Our welded frame strays by a millimetre or two, so a wheel's rail plate never lies flat on its wall. The gap differs at each of its four M6 screws, from 0.5 to 3 mm, and has to be filled to within 0.1 mm before tightening.

By then the module hangs in place and the screws have been started, so whatever fills the gap must go in from the side, round the screw. The plate's holes are 9 mm, the wall's 6.6 mm, and a screw may sit up to 1.5 mm off the middle of the plate's hole. The tightened screw clamps with about 9 kN. Indoor air, no lubricant.

Two plates per robot and 150 robots make 1,200 places a year. Draw the nominal one, for a gap of 1.5 mm.

Gaps in 0.1 mm steps call for a set of thicknesses, and rolled sheet comes in close ones, which can be stacked. So each shim is a flat piece cut by laser from galvanised DX51D, which needs no coating that would add to its thickness. The set shares one outline; this one is 1.5 mm thick.

It is 20 x 20 mm with 2 mm corners, to bear on three sides of a 9 mm hole. A slot 7 mm wide, open at one side, lets it slide over the 6 mm screw. The slot's round end is centred 1.5 mm past the middle, so the shim can still be pushed square over the plate's hole when the screw sits off centre by that much along the slot.

About 300 mm² of face is left. Under 9 kN that is 30 MPa on average, so the steel doesn't yield and the setting stays.

The part in CadQuery (millimetres):

```python
"""Plate shim."""

import cadquery as cq

SHIM_T, SHIM_W, SHIM_SLOT, SETTING_PLAY = 1.5, 20, 7, 1.5

length = SHIM_W

slot = (
    cq.Workplane("XY")
    .center(-length, 0)
    .slot2D(2 * ((length - SHIM_W) / 2 + SETTING_PLAY + length) + SHIM_SLOT, SHIM_SLOT)
    .extrude(SHIM_T)
)

shim = (
    cq.Workplane("XY")
    .box(length, SHIM_W, SHIM_T, centered=(True, True, False))
    .edges("|Z")
    .fillet(2)
    .cut(slot)
)

result = shim
```
